Between the spinning blade rows of a turbomolecular pump, fixed vanes hand gas molecules on toward the base; two of these halves make one fixed row, and five such rows a pump call for 6,000 halves a year. The rim lies on a spacer, which is the datum, under a second one; both have 113.6 mm bores, and a 119 mm lip rings the rim. The rotor is one piece, so the halves must slide in sideways: its hub is 88 mm across and grows 0.12 mm in radius at 51,000 rpm, and its 112 mm blade rows end 0.8 mm below the datum and start again 3.8 mm above it, tilted 25 degrees with their upper edges leading. Nothing may touch, even in a sudden air inrush.

At 6,000 a year a die pays, so each half is stamped from 0.5 mm sheet and its vanes are bent out of the same piece. 5052-H32 is soft enough for a bend radius of one thickness.

There are 22 vanes at 8 degree pitch, bent up by 25 degrees against the tilt of the rotor's blades. Their free edges rise to 3.0 mm, which leaves 0.8 mm under the next row and lets the half pass between two rows during assembly. Spokes 1.3 mm wide stay flat between the vanes and carry a 1.5 mm inner ring. The 89.6 mm bore clears the hub by 0.8 mm, far more than it grows.

The outside is 118.8 mm, so the spacers grip 2.6 mm of rim. Each half stops 0.1 mm short of the centre line, so the lip can't force the two together and buckle them. Vane bending in an air inrush is still to be tested.

The model, in FreeCAD:

```python
"""Short stator half."""

from math import radians, tan

import FreeCAD as App
import Part
from FreeCAD import Vector

BLADE_GAP = 0.8
SHEET = 0.5
LIP_R = 59.5
SHORT = dict(root=44, pitch=8, rows=5, height=3.4, angle=25)
VANES, VANE_PITCH, VANE_TIP, SPOKE, SLIT, STATOR_RIM, STATOR_PLAY, BEND_K = 22, 8, 55.8, 1.3, 0.5, 2, 0.1, 0.38
VANE_PLACES = [90 + (i + 1 - VANES / 2) * VANE_PITCH for i in range(VANES)]


def vane_outline(stage, slit=0):
    """A stator vane in the flat beside its spoke on +x: root, free edge, root. With the slit, its window."""
    inner, outer, root = stage["root"] + BLADE_GAP + STATOR_RIM - slit, VANE_TIP + slit, (slit - SPOKE) / 2
    return [(inner, root), *[(x, SPOKE / 2 + SLIT - slit - x * tan(radians(VANE_PITCH))) for x in (inner, outer)], (outer, root)]


def vane_slit(stage):
    """The punched U round a vane; its legs run past the bend as reliefs."""
    window, vane = vane_outline(stage, SLIT), vane_outline(stage)
    return window + [(vane[3][0], window[3][1]), vane[2], vane[1], (vane[0][0], window[0][1])]


def vane_bend(stage):
    """Bend allowance at a radius of one thickness."""
    return radians(stage["angle"]) * (1 + BEND_K) * SHEET


def polygon_face(points):
    """A flat face with these corners."""
    corners = [Vector(*p) for p in points]
    return Part.Face(Part.makePolygon(corners + corners[:1]))


def sheet_piece(points):
    """A piece of sheet with this outline in XY."""
    return polygon_face([(x, y, 0) for x, y in points]).extrude(Vector(0, 0, SHEET))


def at_vane_places(shape):
    """A copy of the shape at each vane."""
    return [shape.rotated(Vector(0, 0, 0), Vector(0, 0, 1), angle) for angle in VANE_PLACES]


stage = SHORT

outline, bend = vane_outline(stage), vane_bend(stage)
hinge, inner = (Vector(0, -SPOKE / 2, 2 * SHEET), Vector(-1, 0, 0)), outline[0][0]

flap = sheet_piece([outline[0], *[(x, y + bend) for x, y in outline[1:3]], outline[3]])
bend_section = polygon_face([
    (inner, -SPOKE / 2, 0),
    (VANE_TIP, -SPOKE / 2, 0),
    (VANE_TIP, -SPOKE / 2, SHEET),
    (inner, -SPOKE / 2, SHEET),
])
vane = bend_section.revolve(*hinge, stage["angle"])
vane = vane.fuse(flap.rotated(*hinge, stage["angle"])).removeSplitter()

half = Part.makeCylinder(LIP_R - STATOR_PLAY, SHEET)
half = half.cut(Part.makeCylinder(stage["root"] + BLADE_GAP, SHEET))
half = half.common(Part.makeBox(2 * LIP_R, LIP_R, SHEET, Vector(-LIP_R, STATOR_PLAY, 0)))
opening = sheet_piece(vane_slit(stage)).fuse(sheet_piece(outline)).removeSplitter()
half = half.cut(at_vane_places(opening))
half = half.multiFuse(at_vane_places(vane)).removeSplitter()

result = half
Part.show(result)
```
